Three joints of a robot arm read their output angle from a magnetic disc, 15 × 29 × 1.3 mm, at the end of a thin aluminium tube. Design the hub that holds the disc on the tube. The tube is anodised, Ø12.96 outside and 11.4 inside, and in two of the joints a cable runs through it. Counted back from the tube's end, the disc must lie from 0.8 to 2.1 mm beyond it. A cup on the motor's rotor spins round the hub: its bore is 31 mm and its floor lies 4.5 mm before the tube's end. The cup carries a disc of its own, with a 30 mm bore, in the same plane as the hub's disc. A Ø2.7 hole in the cup's side, 1.7 mm before the tube's end, lets a key in. The hub must come off for service without breaking a bond on the tube. At 20 arms a year that makes 60.

The disc's height has to repeat after every service, so the hub stops on the tube itself: its Ø13 bore is 3.7 mm deep and ends in a shoulder that narrows to 11.4, flush with the tube's inside. A 1 mm chamfer there spares the cable.

The body is Ø29 × 4.5, which leaves 1 mm to the spinning cup all round and 0.8 to its floor. The tightest running gap is the 0.5 mm between the two discs. The disc is bonded on a spigot of Ø14.95, 0.8 high.

One radial M2.5 set screw holds the hub, in line with the cup's key hole. It has a nylon tip, because the tube's wall is only 0.8 mm. The thread is 5 mm long, and outside it the hole opens to 2.7 mm for the key. The screw doesn't restore the disc's angle, so the joint's zero must be set again whenever the hub has been off. I turn the hub from 6061 bar, cross-drill and tap it, and anodise it; aluminium doesn't disturb the disc's field. The Ø13 H7 bore and the Ø14.95 spigot are sizes after anodising: a hard coat takes about 0.05 mm off a bore, and this one has only 0.04 mm of play on the tube.

CAD program (CadQuery, mm):

```python
"""Output encoder hub 13; z = 0 on its front face, 3.7 mm before the tube's end, and -z runs back to the disc."""

import cadquery as cq

BOND = 0.05  # play of a bonded seat
TUBE_D, TUBE_BORE = 13, 11.4
WEB, HUB, SEAT, COLLAR = 4, 4.5, 3.7, 0.8
ROTOR_OUTSIDE = 44
SPIGOT, OUTSIDE = 15, 29
M, THREAD, ACCESS = 2.5, 5, 2.7


def chamfered(corners):
    """A half section from corners (diameter, z) or (diameter, z, chamfer), as points (radius, z)."""
    points, out = [cq.Vector(c[0] / 2, c[1], 0) for c in corners], []
    for k, (p, corner) in enumerate(zip(points, corners)):
        ends = [p + (q - p).normalized() * corner[2] for q in (points[k - 1], points[(k + 1) % len(points)])] if len(corner) > 2 else [p]
        out += [(round(e.x, 4), round(e.y, 4)) for e in ends]
    return out


def flank(z, r=0):
    """A face beside the axis that looks along -x."""
    return cq.Plane(origin=(-r, 0, z), xDir=(0, 1, 0), normal=(-1, 0, 0))


section = [
    (TUBE_D, 0, 0.3),
    (OUTSIDE, 0, 0.3),
    (OUTSIDE, -HUB),
    (SPIGOT - BOND, -HUB),
    (SPIGOT - BOND, -HUB - COLLAR, 0.3),
    (TUBE_BORE, -HUB - COLLAR, 1),
    (TUBE_BORE, -SEAT),
    (TUBE_D, -SEAT),
]

hub = cq.Workplane("XZ").polyline(chamfered(section)).close().revolve(360, (0, 0, 0), (0, 1, 0))
screw_hole = cq.Workplane(flank(-WEB / 2)).circle(M / 2).extrude(ROTOR_OUTSIDE)
key_hole = cq.Workplane(flank(-WEB / 2, TUBE_D / 2 + THREAD)).circle(ACCESS / 2).extrude(ROTOR_OUTSIDE)

result = hub.cut(screw_hole).cut(key_hole)
```
